Between two belt stages of a robot's tool rotation runs an upright shaft in a bearing sleeve. This part holds the sleeve and lets it shift to tension a belt. Datum: the shaft's axis, on top of the posts.
- Posts, M4: (−23.8, 26.4), (−34.4, 16.1), (20.9, −28.7), (34, −29.5).
- Sleeve, put through from above: body 33 mm; its 46 mm flange rests 5 mm above the posts. Three M3 screws come down through it on a 40 mm circle, at 75°, 195° and 315°.
- Belts: at most 345 N toward 196.5°, 40 mm above the posts' tops; at most 260 N toward 15°, 14 mm below them.
- Shift: 3.5 mm along 16.5°
- At the same height stand round neighbours: radius 6 at (−38, 0.5), radius 20 at (−38, −25.5), radius 6.5 at (41, −14)
- Also at that height: straight edges of two motor plates, at x = 27.3 (y from −3 to 28) and at y = −39 (x from −12 to 19); the cover's wall, 8.9 mm outward from the centre of the first post.
- Dry, covered; 3,650 a year

The two belts pull opposite ways, one above and one below, so their moments add: 345 N × 38 mm + 260 N × 16 mm = 17 N m about the plate's middle. Four posts, two on each side along the line of pull, take that better than three would.

The sleeve's flange height fixes the thickness at 5 mm. That is also enough thread for the M3 screws. The opening is 33.3 mm; the flange covers it and stiffens the ring of plate round it, which is under 7 mm wide.

Four slots along 16.5° give the 3.5 mm of shift. The second belt is tensioned here, and the first one afterwards at its motor.

Straight edges from lugs to ring would run too close to the neighbours once the plate shifts. On those two sides the edge is hollowed with a 15 mm radius. A laser cuts such an outline from mild steel at no extra cost; tapping in a jig and zinc plating follow.

CAD program (FreeCAD, mm):

```python
"""Idler plate."""

import math
import FreeCAD as App
import Part
from FreeCAD import Vector


def polar(r, angle, about=(0, 0)):
    return about[0] + r * math.cos(math.radians(angle)), about[1] + r * math.sin(math.radians(angle))


def circle_of(r, count, first=0, about=(0, 0)):
    return [polar(r, first + 360 * k / count, about) for k in range(count)]


def bridge(a, b, r):
    """The circle of radius r (negative: hollow) that touches the circles a and b, each (x, y, r), of an anticlockwise outline."""
    p, q, d = abs(r - a[2]), abs(r - b[2]), math.dist(a[:2], b[:2])
    turn = math.degrees(math.acos((p * p + d * d - q * q) / (2 * p * d)))
    x, y = polar(p, math.degrees(math.atan2(b[1] - a[1], b[0] - a[0])) + math.copysign(turn, r), a)
    return x, y, r


def outline(circles):
    """The face inside a string drawn anticlockwise round circles (x, y, r); it runs outside those with a negative r."""
    pairs = list(zip(circles, circles[1:] + circles[:1]))
    leans = [max(-1, min(1, round((a[2] - b[2]) / math.dist(a[:2], b[:2]), 11))) for a, b in pairs]
    normals = [math.degrees(math.atan2(b[1] - a[1], b[0] - a[0]) - math.acos(lean)) for (a, b), lean in zip(pairs, leans)]
    edges = []
    for k, (a, b) in enumerate(pairs):
        sweep = (normals[k] - normals[k - 1]) % 360 - 360 * (a[2] < 0)
        points = [Vector(*polar(a[2], normals[k - 1] + sweep * t, a), 0) for t in (0, 0.5, 1)]
        edges.append(Part.Arc(*points).toShape())
        start, end = polar(a[2], normals[k], a), polar(b[2], normals[k], b)
        if math.dist(start, end) > 1e-4:
            edges.append(Part.LineSegment(Vector(*start, 0), Vector(*end, 0)).toShape())
    return Part.Face(Part.Wire(edges))


CLEARANCE = {3: 3.4, 4: 4.5, 5: 5.5}
BELT_ANGLE = 16.5
PLATE_T = 5
EAR_R = 6.5
SLOT_TRAVEL = 3.5
IDLER_EARS = [polar(35.5, 132), polar(38, 155), polar(35.5, 306), polar(45, 319)]
CARTRIDGE = dict(d=33, flange=46, screws=circle_of(20, 3, 75))
CARTRIDGE_PAD = (0, 0, CARTRIDGE["flange"] / 2 + 0.5)
MOUTH = CARTRIDGE["d"] + 0.3
TAP = 3


def hollowed(a, b):
    return [a, bridge(a, b, -15), b]


IDLER_LUGS = [(x, y, EAR_R) for x, y in IDLER_EARS]
plan = [IDLER_LUGS[0], *hollowed(IDLER_LUGS[1], CARTRIDGE_PAD),
        IDLER_LUGS[2], *hollowed(IDLER_LUGS[3], CARTRIDGE_PAD)]

up = Vector(0, 0, PLATE_T)
plate = outline(plan).extrude(up)

holes = [Part.makeCylinder(MOUTH / 2, PLATE_T)]
for spot in IDLER_EARS:
    slot_ends = [(*polar(SLOT_TRAVEL / 2, BELT_ANGLE + turn, spot), CLEARANCE[4] / 2) for turn in (180, 0)]
    holes.append(outline(slot_ends).extrude(up))
for x, y in CARTRIDGE["screws"]:
    holes.append(Part.makeCylinder(TAP / 2, PLATE_T, Vector(x, y, 0)))

result = plate.cut(holes)
Part.show(result)
```
